- Links three things in a robot's forearm joint: the reducer that turns it, the bearing that carries it and the hub of the forearm.
- Datum: the reducer's output face, 97 mm across, with twelve M5 threads on a 72 circle. The reducer's fixed case ends 4 mm behind it.
- Bearing inner ring: bore 120, from 1 mm behind to 15 mm ahead of the datum.
- The hub's web bears 11 mm ahead, with a 100 mm spigot 4 mm long. Its shoulder, 130 across, presses on the ring's front face. Its screws run on into the reducer.
- A 30 mm wire tube passes through the middle.
- Fixed parts round it leave 140 mm.
- The bearing, not the reducer, must carry the forearm: up to 930 N m of tilting moment. Peak torque is 195 N m.
- 300 a year, running in grease.

If reducer and bearing both centred this part, they would strain each other. So it fits closely only in the bearing, on a ground 120 mm seat, and clears the reducer's 97 mm output by 0.5 mm all round. The reducer then only turns it.

A 128 mm shoulder, 2.5 mm thick, backs the inner ring and stays 0.5 mm off the fixed case. The hub presses on the ring from the front. As drawn, the hub would meet the ring, the carrier's rim and the floor of its recess all at once. And a ring may be a tenth of a millimetre or more narrower than its nominal 16. So each carrier is finished to its own ring's measured width: the rim 0.05 mm and the floor 4.05 mm short of it, which is 15.95 and 11.95 mm from the shoulder's face for a full 16 mm ring. Then the hub grips the ring before it touches the carrier.

An 11 mm web takes the twelve screws. At about 8 kN each they hold 12 × 8,000 × 0.15 × 0.036 = 518 N m by friction, against 195. A 100 mm recess centres the hub, and a 34 mm hole clears the wire tube.

C45 is stiff enough for the thin shoulder. Turning gives the shape, and the seats for bearing and hub are ground.

The model, in OpenSCAD:

```openscad
// Roll carrier. z runs forward along the forearm, from the elbow's axis; the reducer's output face, the brief's datum, lies at z = 254.

$fn = 96;

LEAD_IN = 0.5;
BEARING_FIT = 0.01;
CLEAR_5 = 5.5;

WAVE_J4_OUT_Z = 25;
WAVE_J4_OUTPUT = 97;
WAVE_J4_OUT_PCD = 72;
WAVE_J4_OUT_COUNT = 12;
J4_SEAT_X = 229;
ROLL_BEARING = [120, 150, 16];
ROLL_BEARING_X = 253;
HUB_X = 265;
HUB_SPIGOT = 100;
LINER_SEAT = 32;

ROLL_BEARING_END = ROLL_BEARING_X + ROLL_BEARING[2];
J4_OUT_X = J4_SEAT_X + WAVE_J4_OUT_Z;

low = ROLL_BEARING_X - 2.5;
shoulder_r = 128 / 2;
bearing_r = (ROLL_BEARING[0] - BEARING_FIT) / 2;
output_r = (WAVE_J4_OUTPUT + 1) / 2;
liner_r = (LINER_SEAT + 2) / 2;
spigot_r = HUB_SPIGOT / 2;
eps = 0.1;

// The closed profile of a turned piece, with its square outer corners chamfered.
module profile() {
    c = LEAD_IN;
    polygon([
        // bearing shoulder and seat
        [shoulder_r - c, low],
        [shoulder_r, low + c],
        [shoulder_r, ROLL_BEARING_X - c],
        [shoulder_r - c, ROLL_BEARING_X],
        [bearing_r, ROLL_BEARING_X],
        [bearing_r, ROLL_BEARING_END - c],
        [bearing_r - c, ROLL_BEARING_END],
        // hub spigot's recess
        [spigot_r + c, ROLL_BEARING_END],
        [spigot_r, ROLL_BEARING_END - c],
        [spigot_r, HUB_X],
        // bore for the liner
        [liner_r + c, HUB_X],
        [liner_r, HUB_X - c],
        [liner_r, J4_OUT_X + c],
        [liner_r + c, J4_OUT_X],
        // recess over the reducer's output
        [output_r, J4_OUT_X],
        [output_r, low + c],
        [output_r + c, low]
    ]);
}

module output_holes() {
    for (k = [0 : WAVE_J4_OUT_COUNT - 1])
        rotate([0, 0, 360 * k / WAVE_J4_OUT_COUNT])
            translate([WAVE_J4_OUT_PCD / 2, 0, J4_OUT_X - 1])
                cylinder(d = CLEAR_5, h = HUB_X - J4_OUT_X + 1 + eps);
}

difference() {
    rotate_extrude($fn = 288) profile();
    output_holes();
}
```
